Needed: 400,000 a year of the upper half of a clamp that holds two folding blades on a toy rotor hub. The joint plane is Z = 0, with X along the blades. The lower half has 2.8 mm posts at X = ±10 mm that rise to +0.95 mm, each with a pilot hole for a 1.2 x 4 mm screw driven from above. On the posts turn blade eyes, 5.6 mm across and 1.3 mm thick, centred on Z = 0. Hub trunnions, 1.4 mm in diameter, lie along X out to 4.7 mm and must turn freely by 10°. The clamp is closed last, so this half has to come down over the finished hub, which above its trunnions fits a 5.0 mm circle. Each blade pulls outward with 4.4 N and lifts with about 0.13 N.

Assembly decides the middle of this part. It has to drop over the hub, so its window is opened out to a 5.2 mm circle, which clears the hub's 5.0 mm. Outside the window, half-bearings of 1.6 mm close over the trunnions as far as 4.9 mm.

Each end is a jaw 1.05 mm thick, raised 0.7 mm above the joint. With an equal jaw below, the gap is 1.4 mm and the eye turns with 0.1 mm of play. A 2.95 mm socket takes the end of the post, so the post is supported above the blade as well as below. A 1.4 mm hole lets the screw through.

The plate is 1.75 mm thick and moulded in ABS, which is stiff enough to keep the jaws parallel. It is the same when turned half round, so it can't be fitted the wrong way, and one tool serves every rotor.

The model, in build123d:

```python
"""Holder cap."""

import math
from build123d import *

UP = (Align.CENTER, Align.CENTER, Align.MIN)
HUB_DRAFT = 0.55
SLIP = 0.15
RUN = 0.2
BLADE_SCREW = (1.2, 4)
HUB_D = 3.8
TRUNNION_D, TRUNNION_REACH = 1.4, 4.7
HOLDER_HALF, HOLDER_END_D, HOLDER_WAIST, BLOCK_HALF = 1.75, 5.2, (7.5, 3.7), 5.7
HINGE_R = 10
POST_D = 2.8
POST_SPIGOT = 0.25
JAW_GAP = 1.4
HOLDER_TILT = 10.5
CAP_WINDOW_D = 5.2


def hub_d(z):
    """A hub is widest at the holder's axis, and has draft toward both ends."""
    return HUB_D - 2 * abs(z) * math.tan(math.radians(HUB_DRAFT))


def window(z, half_height, tilt):
    """The width of a window round the hub whose edge meets the hub at that tilt."""
    return hub_d(z) / math.cos(math.radians(tilt)) + 2 * half_height * math.tan(math.radians(tilt))


def holder_plate(side):
    """What holder and cap share: a jaw on that side of the axis, a block in the middle, a window and half a bearing for each trunnion."""
    with BuildPart() as plate:
        with BuildSketch():
            SlotCenterToCenter(2 * HINGE_R, HOLDER_END_D)
            Ellipse(*HOLDER_WAIST)
            RectangleRounded(HUB_D + RUN, window(0, HOLDER_HALF, HOLDER_TILT), 0.7, mode=Mode.SUBTRACT)
        extrude(amount=side * HOLDER_HALF)
        with GridLocations(2 * (BLOCK_HALF + HINGE_R), 0, 2, 1):
            Box(2 * HINGE_R, 2 * HINGE_R, JAW_GAP, mode=Mode.SUBTRACT)
        Cylinder((TRUNNION_D + RUN) / 2, 2 * TRUNNION_REACH + 0.4, rotation=(0, 90, 0), mode=Mode.SUBTRACT)
    return plate.part


with BuildPart() as cap:
    add(holder_plate(1))
    Hole(CAP_WINDOW_D / 2)
    with GridLocations(2 * HINGE_R, 0, 2, 1):
        Cylinder((POST_D + SLIP) / 2, JAW_GAP / 2 + POST_SPIGOT, align=UP, mode=Mode.SUBTRACT)
        Hole((BLADE_SCREW[0] + RUN) / 2)

result = cap.part
```
